Rain and wash water must not get past a round hatch in a vehicle's load deck, above the electrics.

- The hatch is a flat 3 mm aluminium disc, 490 mm across. It covers a 420 mm opening in a flat deck panel.
- Eight M6 screws on a 455 mm circle hold it, the first 22.5° off the vehicle's length. They go into clinch nuts in the panel, which are open below, and a bonded seal lies under each head.
- Round each screw lies a steel washer, 12 mm across and 1.6 mm thick, on which the hatch is tightened. The washers set the gap.
- The hatch is opened often for service, and the seal must recover each time.
- It must not soak up water.
- 20 a year.

The washers fix the gap at 1.6 mm, so the seal must be soft and thicker than that. I choose closed-cell foam, 2.5 mm thick: it is squeezed by 0.9 mm, or 36%, which takes up waviness in two thin sheets without bowing the hatch between screws 174 mm apart. Closed cells keep water out of the foam itself.

The ring uses the whole overlap, 490 outside and 420 inside, so it is 35 mm wide. Eight holes of 12.5 mm clear the washers; if foam got under one, the gap would no longer be set by steel. Beside each hole 11 mm of foam remain towards the rain and 11 mm towards the opening. The foam cannot stop water that runs down a screw, which would drip through the open nut onto the electrics; the bonded seal under the head keeps it out, and must go back in each time the hatch is closed.

It is laser-cut from sheet in one piece, with no joint to leak. For 20 a year a cutting die would not pay.

The model, in CadQuery:

```python
"""Hatch gasket."""

import cadquery as cq

HATCH_D = 490
HATCH_OPENING = 420
HATCH_PCD = 455
HATCH_SCREWS = 8
GASKET = 2.5


def hatch_disc(t, opening, hole):
    disc = cq.Workplane("XY").circle(HATCH_D / 2)
    if opening:
        disc = disc.circle(opening / 2)
    return (
        disc.extrude(t)
        .cut(
            cq.Workplane("XY")
            .polarArray(HATCH_PCD / 2, 22.5, 360, HATCH_SCREWS)
            .circle(hole / 2)
            .extrude(t)
        )
    )


def make_hatch_gasket():
    return hatch_disc(GASKET, HATCH_OPENING, 12.5)


result = make_hatch_gasket()
```
